Under a pool cleaner's belly, a vaned disc on an upright 8 mm spindle is driven at 456 rpm from a horizontal shaft that turns at 152 rpm. This part takes the drive at the spindle's top. The two axes cross at right angles; depths are measured down from the crossing. The mating bevel gear has 48 teeth of module 1 and a face of 7 mm. The spindle ends at 25.5 mm and has a 3 mm cross hole at 31.5 mm for a pin 12 mm long. A fixed bush flange lies at 36.2 mm, and the surrounding cup is 20.8 mm across. If the disc jams, the spindle sees 0.32 N m. It runs in gritty water without grease. Two per cleaner, 40,000 a year.

Three times the shaft's speed from 48 teeth means 16. At a jam the mean tooth radius of 6.9 mm turns 0.32 N m into about 46 N, and the 7 mm face then carries some 26 MPa at the root, which acetal allows. It can be moulded with a straight pull, parted on the back cone, with one slide for the cross hole. Below the teeth a hub about 12.6 mm across reaches down to 36 mm. It gives the 12 mm pin its full length and stops 0.2 mm above the bush flange, which takes the thrust of the mesh. The 8.04 mm bore ends in a shoulder at 25.5 mm that rests on the spindle's end and so sets the height of the mesh; only a 4.8 mm hole goes on through the toothed end, where a full bore would leave too little under the teeth.

CAD program (CadQuery, mm):

```python
"""Bevel pinion. Sits on the spindle's end, which it turns three times as fast as the cross shaft."""

import math
import cadquery as cq

SLIGHT = math.tan(math.radians(0.6))  # draft of ribs, bores and long walls
SIDES = (1, -1)  # right, left
SHAFT_Z = 108
SMALL_M = 1
SHAFT_D = 8
PIN_D = 3
BEVEL_FACE = 7
CROWN = (48, 21.5, 17)
BEVEL_PINION = (16, 36, 31.5)
BEVEL_RIM = 1.5
SPINDLE_Z = (28, 82.5)


def turned(points):
    """A profile (r, z), revolved about z."""
    return cq.Workplane("XZ").polyline(points).close().revolve(360, (0, 0), (0, 1))


def rod(d, start, end, draft=0.0):
    """A round pin of diameter d at start, which narrows by draft toward its end."""
    return turned([(0, start), (d / 2, start), (d / 2 - draft * abs(end - start), end), (0, end)])


def pin_hole(z, reach=12):
    return cq.Workplane("YZ", origin=(0, 0, z)).circle(PIN_D / 2).extrude(reach, both=True)


def bevel_spot(teeth, mate, height, share=1.0):
    """(r, z) at that height above a bevel gear's pitch cone, and that share of the way from the apex, at z = 0, to the heel."""
    slant = math.atan2(teeth, mate)
    return (SMALL_M * teeth / 2 + height * math.cos(slant)) * share, (height * math.sin(slant) - SMALL_M * mate / 2) * share


BEVEL_TOE = 1 - 2 * BEVEL_FACE / SMALL_M / math.hypot(CROWN[0], BEVEL_PINION[0])


def bevel_gear(size, mate, rim):
    """Teeth on a hub with a cross hole; rim is the depth of the blank under the pitch cone."""
    teeth, back, pin = size
    virtual = SMALL_M * teeth / 2 / math.cos(math.atan2(teeth, mate))
    base = virtual * math.cos(math.radians(20))

    def spot(height, share=1.0):
        return bevel_spot(teeth, mate, height, share)

    def involute(r):
        angle = math.acos(min(base / r, 1))
        return math.tan(angle) - angle

    def half_gap(height):
        return (virtual + height) * ((math.pi / 2 + 0.24) * SMALL_M / 2 / virtual - involute(virtual) + involute(virtual + height))

    sections = []
    for share in (1.1, BEVEL_TOE - 0.1):
        right, left = [
            [cq.Vector(spot(h, share)[0], s * half_gap(h) * share, spot(h, share)[1]) for h in (-1.25 * SMALL_M, 0, 1.1 * SMALL_M)]
            for s in SIDES
        ]
        sections.append(cq.Wire.assembleEdges([
            cq.Edge.makeThreePointArc(*right),
            cq.Edge.makeLine(right[2], left[2]),
            cq.Edge.makeThreePointArc(*left[::-1]),
            cq.Edge.makeLine(left[0], right[0]),
        ]))
    gap = cq.Workplane(obj=cq.Solid.makeLoft(sections, True))

    heel, dish = spot(-rim), spot(-rim, BEVEL_TOE)
    gear = turned([(0, -back), (6.3, -back), (6.42, heel[1]), heel, spot(SMALL_M), spot(SMALL_M, BEVEL_TOE), dish, (0, dish[1])])
    for k in range(teeth):
        gear = gear.cut(gap.rotate((0, 0, 0), (0, 0, 1), (180 + 360 * k) / teeth))
    return gear.cut(pin_hole(-pin))


seat = SPINDLE_Z[1] - SHAFT_Z
result = (
    bevel_gear(BEVEL_PINION, CROWN[0], BEVEL_RIM)
    .cut(rod(SHAFT_D + 0.04, seat, -BEVEL_PINION[1] - 1, draft=-SLIGHT))
    .cut(rod(4.8, seat - 1, -16, draft=SLIGHT))
)
```
